This is the floor of a small outdoor drone, 300 a year. From the body datum, x right and y forward in mm, twelve 3.5 mm spacers with M2 threads stand on it at (±10.2, 26.8), (±21, -3.6), (±8.1, -56.1), (±28.1, 9.6), (±31.6, 0.2) and (±5, -67.4), and boards with M2 holes on 20 x 20 centre on (0, 2) and (0, -35.6). Three 4 mm arms on edge run inward from rotor axes at (±97.5, 29.5), swept 20 degrees forward, and (0, -139.4): each has 2 mm deep tabs 71.1 to 75.1 and 83 to 88 from its axis, sends a leg down outboard of 68.6, and presses down with 58 N near its inner tab. Propellers of 50.8 radius turn at plate height, and a camera nose, 26 wide, open below over 18.4 and rounded about (0, 47.5), rests on the front.

The tabs are 2 mm deep, so a 2 mm sheet leaves them flush. I rout it from phenolic laminate, which is cheap enough to prove the fit; a plate for flight needs carbon fibre epoxy.

Slots are 4.15 mm wide and 0.1 mm longer than the tabs, with drilled 1 mm corner reliefs so that square tabs seat. A 5.2 mm wide notch lets each leg pass. The ears beside it carry the spacers and end at least 66 mm from the rotor axis, about 15 mm clear of the propeller.

At the front the plate runs on as a ring 3.8 mm wide. It supports the nose's walls and leaves its underside open. Screw and board holes are 2.2 mm for M2. A honeycomb with 2.25 mm webs and several windows save mass. Apart from the slots' reliefs, inside corners are at least 0.6 mm, so a 1 mm cutter can finish them.

The part in build123d (millimetres):

```python
"""Bottom plate."""

import math
from build123d import *

WHEELBASE = 195
FRONT_Y = 29.5
TAIL_Y = FRONT_Y - WHEELBASE * math.cos(math.radians(30))
SWEEP = 20
PLATE_T = 2
ARM_T = 4
M2_CLEAR = 2.2
TAB_PLAY = 0.1  # along the arm
FLANK_PLAY = 0.15  # across the arm: any arm, a spare too, goes into any plate without filing
RELIEF_D = 1
SLOT_RELIEF_IN = (0.4, 0.1)  # a slot's reliefs go into its flanks, and spare the strip at its end
PLATE_CORNER_R = 0.6
ARM_CORNER_R = 0.8
ROOT_U = -72
ROOT_POST_V = 5
UPPER_NOTCH_U = -67.5
LOWER_NOTCH_U = -68.6
INNER_TAB = (-88, -83)
UPPER_TAB = (ROOT_U - 2, ROOT_U + 2)
LOWER_TAB = tuple(u + LOWER_NOTCH_U - UPPER_NOTCH_U for u in UPPER_TAB)  # as far from its notch as the upper tab
NOSE_POST = (10.2, 26.8)
INNER_POST = (21, -3.6)
TAIL_POST = (8.1, -56.1)
BOTTOM_NECK_Y = 27.4
NOTCH_HALF = 2.6
LOWER_EAR = [(-67.4, 4, 1), (-69.8, 8.5, 2.5)]
TAIL_EAR = [(-66.4, 4.2, 1.5), (-68, 7.7, 2.5)]
CHEEK = [(17, 23.4, 4), (18.2, 14, 7), (26.5, 13.3, 4)]
FLANK = [(24.5, -4.8, 16), (14.1, -16.6, 3), (14.1, -19.8, 3), (13.3, -21.6, 2), (14.3, -24.6, 4), (14.3, -28, 2), (12.7, -29.7, 2),
         (12.7, -41.4, 3), (14.3, -43.6, 3), (14.3, -47.3, 2.5), (10, -50.1, 1.5), (11.2, -56.5, 6), (8.4, -61.8, 1.5), (10.1, -65.3, 4)]
HEX_R = 2.8
HEX_PITCH = 7.1
PIN_HOLE_D = 2
BOARD_PITCH = 20  # 20 x 20 M2 pattern of flight controllers and video transmitters
STACK_Y = 2
VIDEO_Y = -35.6
BOTTOM_PIN_Y = 17.5
BOTTOM_ARROW = [(0, 20.3), (4.6, 27)]
BOTTOM_WINDOWS = [
    [(3.2, 20), (4.8, 14.8), (7, 14.8), (10, 19.8), (5.5, 21.8)],
    [(3.3, -12.5), (3.6, -18), (6, -18.6), (9.8, -16.5), (6.2, -11.5)],
    [(2.7, -25.3), (3.4, -34), (7.2, -35.6), (8.6, -32.7), (5.7, -25.3)],
]
TAIL_HEX_Y = -42.7
TAIL_HEX_R = 6.1
CHIN_Y = 47.5
CHIN_WINDOW_REAR = (30.3, 2)
NOSE_HALF = 13
ROOM_HALF = 9.2
RIGHT_ARM = Pos(WHEELBASE / 2, FRONT_Y) * Rot(0, 0, SWEEP)
LEFT_ARM = Pos(-WHEELBASE / 2, FRONT_Y) * Rot(0, 0, 180 - SWEEP)
TAIL_ARM = Pos(0, TAIL_Y) * Rot(0, 0, -90)
ARMS = [RIGHT_ARM, LEFT_ARM, TAIL_ARM]
SIDES = (1, -1)


def on_arm(arm, u, v, *radius):
    """A place beside an arm, in the plan of the body."""
    at = (arm * Pos(u, v)).position
    return (at.X, at.Y, *radius)


def mirrored(corners):
    return [(-x, *rest) for x, *rest in reversed(corners)]


def outline(corners, radius=0):
    """A face through (x, y) or (x, y, corner radius)."""
    with BuildSketch(mode=Mode.PRIVATE) as sketch:
        with BuildLine():
            FilletPolyline([c[:2] for c in corners], radius=[c[2] if len(c) > 2 else radius for c in corners], close=True)
        make_face()
    face = sketch.face()
    return face if face.normal_at().Z > 0 else -face


def tab_slot(length):
    """The slot for a tab, with a drilled relief in each corner."""
    size = (length + TAB_PLAY, ARM_T + FLANK_PLAY)
    with BuildSketch(mode=Mode.PRIVATE) as sketch:
        Rectangle(*size)
        with GridLocations(size[0] - 2 * SLOT_RELIEF_IN[0], size[1] - 2 * SLOT_RELIEF_IN[1], 2, 2):
            Circle(RELIEF_D / 2)
    return sketch.sketch


BODY_POSTS = [*[(side * x, y) for x, y in (NOSE_POST, INNER_POST, TAIL_POST) for side in SIDES],
              *[on_arm(arm, ROOT_U, side * ROOT_POST_V) for arm in ARMS for side in SIDES]]


def body_edge(notch_u, side_ear):
    """The right edge of a body plate, from the cheek to the tail."""
    notch = (notch_u, NOTCH_HALF, ARM_CORNER_R)
    ear, tail_ear = [notch, *side_ear], [notch, *TAIL_EAR]
    return [*CHEEK,
            *[on_arm(RIGHT_ARM, u, v, r) for u, v, r in reversed(ear)],
            *[on_arm(RIGHT_ARM, u, -v, r) for u, v, r in ear],
            *FLANK,
            *[on_arm(TAIL_ARM, u, v, r) for u, v, r in reversed(tail_ear)]]


def body_openings(outer_tab, windows, arrow, comb_y, pin_y):
    """The plate's tab slots, spacer screw holes, honeycomb, windows, arrow and pin hole."""
    slots = [arm * Pos((a + b) / 2, 0) * tab_slot(b - a) for arm in ARMS for a, b in (INNER_TAB, outer_tab)]
    cut_outs = [outline(w, PLATE_CORNER_R) for w in (*windows, *map(mirrored, windows), arrow + mirrored(arrow[1:]))]
    with BuildSketch(mode=Mode.PRIVATE) as cell:
        RegularPolygon(HEX_R, 6)
        fillet(cell.vertices(), PLATE_CORNER_R)
    with BuildSketch(mode=Mode.PRIVATE) as sketch:
        add(slots)
        add(cut_outs)
        with Locations(*BODY_POSTS):
            Circle(M2_CLEAR / 2)
        with Locations((0, comb_y)):
            add(cell.sketch)
            with PolarLocations(HEX_PITCH, 6, 30, rotate=False):
                add(cell.sketch)
        with Locations((0, pin_y)):
            Circle(PIN_HOLE_D / 2)
    return sketch.sketch


half = [(NOSE_HALF, CHIN_Y, 0), (NOSE_HALF, BOTTOM_NECK_Y, 3), *body_edge(LOWER_NOTCH_U - TAB_PLAY, LOWER_EAR)]
blank = outline(half + mirrored(half))
openings = body_openings(LOWER_TAB, BOTTOM_WINDOWS, BOTTOM_ARROW, STACK_Y, BOTTOM_PIN_Y)
window = [(ROOM_HALF, CHIN_Y, 0), (ROOM_HALF, *CHIN_WINDOW_REAR)]
chin_window = outline(window + mirrored(window))
with BuildSketch() as tail_window:
    with Locations((0, TAIL_HEX_Y)):
        RegularPolygon(TAIL_HEX_R, 6, rotation=30)
    fillet(tail_window.vertices(), PLATE_CORNER_R)
with BuildPart() as plate:
    with BuildSketch():
        add(blank)
        with Locations((0, CHIN_Y)):
            Circle(NOSE_HALF)
            Circle(ROOM_HALF, mode=Mode.SUBTRACT)
        add([chin_window, openings, tail_window.sketch], mode=Mode.SUBTRACT)
        with Locations((0, STACK_Y), (0, VIDEO_Y)):
            with GridLocations(BOARD_PITCH, BOARD_PITCH, 2, 2):
                Circle(M2_CLEAR / 2, mode=Mode.SUBTRACT)
    extrude(amount=PLATE_T)

result = plate.part
```
